Stick-slip piezo drives move and hold the six axes of a nanopositioner. In each drive a small tip rubs on a steel track, and this tip is the part to design. At six a machine, 240 are needed a year.

- Seat: a round pocket in a steel lever, 2.05 mm in diameter and 0.4 mm deep, in which the tip sits. The lever's face around the pocket is 0.4 mm from the track.
- Track: flat, hardened and ground 440C stainless steel.
- Force: a spring presses the tip on the track with up to 68 N, all the time.
- Motion: 7.5 microns along the track, slowly out and back within microseconds, up to 4000 times a second.
- The lever may tilt by 1 degree in any direction. The contact must then still be clear of the tip's edge.
- It runs dry in clean air, at 15 to 35 °C.

Constant rubbing under 68 N without grease calls for a hard tip that does not weld to the steel. Alumina does this, and here it is loaded in compression, where a ceramic is strong. An outside firm presses and fires a plain disc, which is then ground and lapped.

The disc is 2 mm across, which leaves 0.025 mm for glue all round. It is 0.8 mm high: 0.4 in the pocket and 0.4 to reach the track. On its flat base the load is only 68/(π x 1²) = 22 MPa.

The working face is a crown of 20 mm radius. A flat face would bear on its rim as soon as the lever tilts. At 1 degree the contact moves 20 x sin 1° = 0.35 mm from the middle and is about 0.19 mm in radius, so it ends at 0.54, inside the crown's edge at 0.8. With a 40 mm radius it would move 0.7 mm and run over that edge. A 0.2 mm chamfer takes the sharp corner off the rim.

The part in build123d (millimetres):

```python
"""Friction tip. Crowned, so that it bears near its middle however the lever tilts."""

from math import sqrt
from build123d import *

DRIVE_H = 4.5
FRAME_H = 4.1
TIP_D = 2
TIP_SUNK = 0.4
TIP_CHAMFER = 0.2
TIP_CROWN = 20
TIP_H = DRIVE_H - FRAME_H + TIP_SUNK


def crown(r):
    return r, TIP_H - TIP_CROWN + sqrt(TIP_CROWN ** 2 - r ** 2)


rim = crown(TIP_D / 2 - TIP_CHAMFER)
with BuildPart() as tip:
    with BuildSketch(Plane.XZ):
        with BuildLine():
            Polyline(crown(0), (0, 0), (TIP_D / 2, 0), (TIP_D / 2, rim[1] - TIP_CHAMFER), rim)
            RadiusArc(crown(0), rim, TIP_CROWN)
        make_face()
    revolve()

result = tip.part
```
